Two of these bars, the same part on both sides, face each other in a gripper that opens paper bags. Each holds one wall by vacuum, 0.5 bar below atmosphere, while 31 N pulls the jaws apart. With no bag between them they must not suck each other shut. We need 240 a year, for 5 to 35 °C.

Each bar's back lies on a steel plate. When shut, the two plates are parallel and 69.5 mm apart, with a 0.5 mm bag between the jaws. From the middle of the back, X along the bar: M8 bolts at X = ±38, reaching 16 mm in; 3 mm dowels, 4 mm proud, at (±52, 5). Vacuum enters at the middle, where a nut of 16 mm across flats, 5 mm high, needs room. An O-ring 45 x 1.5 seals the joint.

The paper is sealed by two sponge rubber rings per bar: slot-shaped, 52.5 x 23.5 mm outside, 6 mm wide, 5 mm thick. Facing rings should be squeezed by a quarter. An uncovered ring must not drain the other. Keep the bar light.

The bar swings at the end of a lever, so it is milled from acetal, half the weight of aluminium. It measures 130 × 28 × 33.5 mm, and two of them leave 2.5 mm between the faces. Grooves 2.75 mm deep let the rings stand 2.25 mm proud, so on the bag facing rings give 1.25 mm each. The grooves are 5.5 mm wide and grip the 6 mm sponge.

Inside the rings the two pockets hold 875 mm² × 0.05 = 44 N, more than the 31 N pull. Sealed face to face, they would also lock the jaws. They are therefore shifted 8 mm along the bar. On the opposite bar the rings fall 16 mm aside, and a vent recess under the overhanging end lets air in.

A 10 mm deep chamber in the back takes the nut. Two feed holes lead from it, each ending in a 1.5 mm restrictor. One dowel gets a slot, since over 104 mm acetal outgrows steel by about 0.15 mm in 15 °C. The M8 threads are 18 mm deep.

The part in FreeCAD (millimetres):

```python
"""Suction jaw. Its back lies on Z = 0 and its suction face on Z = -JAW_W."""

import math
import FreeCAD as App
import Part
from FreeCAD import Vector

LEAD_IN = 0.3
CORE = {3: 2.5, 4: 3.3, 5: 4.2, 6: 5, 8: 6.8}  # tap drills of metric threads
PIVOT_PITCH = 56.5
SEAT_X = 6.5
DOWEL_DEPTH = 5
JAW_DOWEL_PITCH, JAW_DOWEL_W, JAW_DOWEL_SLOT = 104, 3.1, 4.5  # one hole is a slot, since acetal grows with heat
JAW_DOWEL_Y = 5  # off the middle, so that a jaw fits its steel plate one way round only
JAW_L = 130
JAW_H = 28
JAW_W = 33.5
JAW_R = 2
JAW_CHAMFER = 1
JAW_BOLT_PITCH, JAW_TAP, JAW_DRILL = 76, 18, 22
CHAMBER_L, CHAMBER_W, CHAMBER_DEPTH = 57.5, 19.5, 10  # it takes the nut at the vacuum inlet
GLAND_MID_W = 23.5
GLAND_W = 2
GLAND_DEPTH = 1.15
POCKET_STRAIGHT, POCKET_W, POCKET_DEPTH, POCKET_PITCH = 29, 9, 2, 55
POCKET_SHIFT = 8  # the jaws are alike and face each other, so their rings are staggered by twice this
VENT_X, VENT_L = -57, 23  # a recess under the overhanging end of the other jaw's ring, so that the jaws can't suck each other shut
FEED_D, FEED_PITCH, RESTRICTOR_D, RESTRICTOR_L = 5, 40, 1.5, 3  # each pocket draws through a restrictor
FEED_DEPTH = JAW_W - POCKET_DEPTH - RESTRICTOR_L - FEED_D / 2 / math.tan(math.radians(70))
SPONGE_MID_W = 17.5
SPONGE_T = 5
SPONGE_GROOVE_W = 5.5
BAG_T, SPONGE_SQUEEZE = 0.5, 0.25  # the two walls of a paper bag, and what facing rings give when the jaws are shut on it
SHUT_GAP = PIVOT_PITCH - 2 * (JAW_W - SEAT_X)
SPONGE_GROOVE_DEPTH = SPONGE_T * (1 - SPONGE_SQUEEZE) - (SHUT_GAP - BAG_T) / 2


def pair(pitch, centre=(0, 0)):
    return [(centre[0] + side * pitch / 2, centre[1]) for side in (-1, 1)]


POCKETS = pair(POCKET_PITCH, (POCKET_SHIFT, 0))
JAW_DOWELS = pair(JAW_DOWEL_PITCH, (0, JAW_DOWEL_Y))


def tapped_hole(d, tap, drill):
    """The room of a blind thread and its core hole, down from z = 0."""
    core = CORE[d] / 2
    tip = core / math.tan(math.radians(70))
    thread = Part.makeCylinder(d / 2, tap, Vector(0, 0, -tap))
    hole = Part.makeCylinder(core, drill, Vector(0, 0, -drill))
    point = Part.makeCone(0, core, tip, Vector(0, 0, -drill - tip))
    return thread.multiFuse([hole, point]).removeSplitter()


def slot(straight, width, height):
    """A slot along X, up from z = 0, with its end centres `straight` apart."""
    x, r = straight / 2, width / 2
    outline = Part.Wire([
        Part.LineSegment(Vector(-x, -r, 0), Vector(x, -r, 0)).toShape(),
        Part.Arc(Vector(x, -r, 0), Vector(x + r, 0, 0), Vector(x, r, 0)).toShape(),
        Part.LineSegment(Vector(x, r, 0), Vector(-x, r, 0)).toShape(),
        Part.Arc(Vector(-x, r, 0), Vector(-x - r, 0, 0), Vector(-x, -r, 0)).toShape(),
    ])
    return Part.Face(outline).extrude(Vector(0, 0, height))


def ring(straight, mid_width, width, height):
    """A slot-shaped ring, up from z = 0."""
    return slot(straight, mid_width + width, height).cut(slot(straight, mid_width - width, height))


jaw = Part.makeBox(JAW_L, JAW_H, JAW_W, Vector(-JAW_L / 2, -JAW_H / 2, -JAW_W))
jaw = jaw.makeFillet(JAW_R, [e for e in jaw.Edges if abs(e.CenterOfMass.z + JAW_W / 2) < 0.01])
jaw = jaw.makeChamfer(JAW_CHAMFER, [e for e in jaw.Edges if e.CenterOfMass.z < -JAW_W + 0.01])

# vacuum chamber
jaw = jaw.cut(slot(CHAMBER_L - CHAMBER_W, CHAMBER_W, CHAMBER_DEPTH).translated(Vector(0, 0, -CHAMBER_DEPTH)))

# O-ring groove
gland = ring(CHAMBER_L - CHAMBER_W, GLAND_MID_W, GLAND_W, GLAND_DEPTH)
jaw = jaw.cut(gland.translated(Vector(0, 0, -GLAND_DEPTH)))

# suction pockets and vent
pocket = slot(POCKET_STRAIGHT, POCKET_W, POCKET_DEPTH)
for x, y in POCKETS:
    jaw = jaw.cut(pocket.translated(Vector(x, y, -JAW_W)))
vent = slot(VENT_L - POCKET_W, POCKET_W, POCKET_DEPTH).rotated(Vector(0, 0, 0), Vector(0, 0, 1), 90)
jaw = jaw.cut(vent.translated(Vector(VENT_X, 0, -JAW_W)))

# grooves of the suction rings
groove = ring(POCKET_STRAIGHT, SPONGE_MID_W, SPONGE_GROOVE_W, SPONGE_GROOVE_DEPTH)
for x, y in POCKETS:
    jaw = jaw.cut(groove.translated(Vector(x, y, -JAW_W)))

# feed holes and restrictors
feed_tip = FEED_D / 2 / math.tan(math.radians(70))
for x, y in pair(FEED_PITCH):
    jaw = jaw.cut(Part.makeCylinder(FEED_D / 2, FEED_DEPTH, Vector(x, y, -FEED_DEPTH)))
    jaw = jaw.cut(Part.makeCone(0, FEED_D / 2, feed_tip, Vector(x, y, -FEED_DEPTH - feed_tip)))
    jaw = jaw.cut(Part.makeCylinder(RESTRICTOR_D / 2, JAW_W - FEED_DEPTH, Vector(x, y, -JAW_W)))

# hole and slot of the dowels
x, y = JAW_DOWELS[0]
jaw = jaw.cut(Part.makeCylinder(JAW_DOWEL_W / 2, DOWEL_DEPTH, Vector(x, y, -DOWEL_DEPTH)))
x, y = JAW_DOWELS[1]
dowel_slot = slot(JAW_DOWEL_SLOT - JAW_DOWEL_W, JAW_DOWEL_W, DOWEL_DEPTH)
jaw = jaw.cut(dowel_slot.translated(Vector(x, y, -DOWEL_DEPTH))).removeSplitter()
rims = [
    e for e in jaw.Edges
    if e.CenterOfMass.z > -0.01 and abs(abs(e.CenterOfMass.x) - JAW_DOWEL_PITCH / 2) < JAW_DOWEL_SLOT
]
jaw = jaw.makeChamfer(LEAD_IN, rims)

thread = tapped_hole(8, JAW_TAP, JAW_DRILL)
for x, y in pair(JAW_BOLT_PITCH):
    jaw = jaw.cut(thread.translated(Vector(x, y, 0)))

result = jaw.removeSplitter()
Part.show(result)
```
